Two leads leave a robot's body plate for a moving leg, and a pull on them must not reach their plugs inside. Each place needs a small holder; 40 a year.

Origin: the axis of an M2 threaded insert in the plate's top. The leads run along x.

- Leads: 1.6 mm at y 4 mm, 2.6 mm at y 7 mm, both lying on the plate.
- They are laid with their plugs on, so the holder must open without threading them.
- M2 x 8 screw, with at most 5 mm of depth in the plate.
- A sensor board begins at y -3.8 mm; the plate ends at y 10.7 mm.
- Load: an occasional tug by hand.

The leads cannot be threaded, so the clip is a bridge that comes down over them and is held by one screw. It is 6 mm wide, 13 mm long and 4 mm high, and fits between the sensor board and the plate's edge.

Two grooves cross its foot, each as wide as its lead but 0.1 mm shallower. When the foot meets the plate, both leads are lightly squeezed, and the screw cannot crush them further. This squeeze alone does not hold a tug: print and leads vary by as much as 0.1 mm, and even the full squeeze grips a soft jacket with only about 2 N, against some 20 N from a hand. So a 2.5 mm cable tie is drawn tight round both leads against the clip's face on the plugs' side. It cannot pass the grooves, and the clip then takes the pull. The tie closes round the leads with their plugs on; to change a lead, it is cut and a new one fitted. The 4 mm height leaves 4 mm of the screw for the insert.

PETG gives a little without cracking under the screw's head. The clip is printed solid, on its back, so the grooves lie open at the top of the print and need no support.

The part in OpenSCAD (millimetres):

```openscad
// Lead clip. Squeezes a leg's two leads onto the body plate. Origin: the foot of its screw.

$fn = 96;

LEAD_D = 1.6;                       // AWG 30 core
SERVO_LEAD_D = 2.6;                 // AWG 24 core
CLIP_W = 6;
CLIP_H = 4;
CLIP_LEADS = [[4, LEAD_D],          // leg ranger
              [7, SERVO_LEAD_D]];   // servo
CLEAR = 2.4;                        // M2
eps = 0.01;

difference() {
    translate([-CLIP_W / 2, -CLIP_W / 2, 0])
        cube([CLIP_W, CLIP_LEADS[1][0] + CLIP_W, CLIP_H]);

    // the grooves only steady the leads; a 2.5 mm cable tie round both, against the face toward the plugs, stops a pull
    for (lead = CLIP_LEADS) {
        y = lead[0];
        d = lead[1];
        translate([-CLIP_W, y - d / 2, -eps])
            cube([2 * CLIP_W, d, d - 0.1 + eps]);
    }

    translate([0, 0, -eps])
        cylinder(d = CLEAR, h = CLIP_H + 2 * eps);
}
```
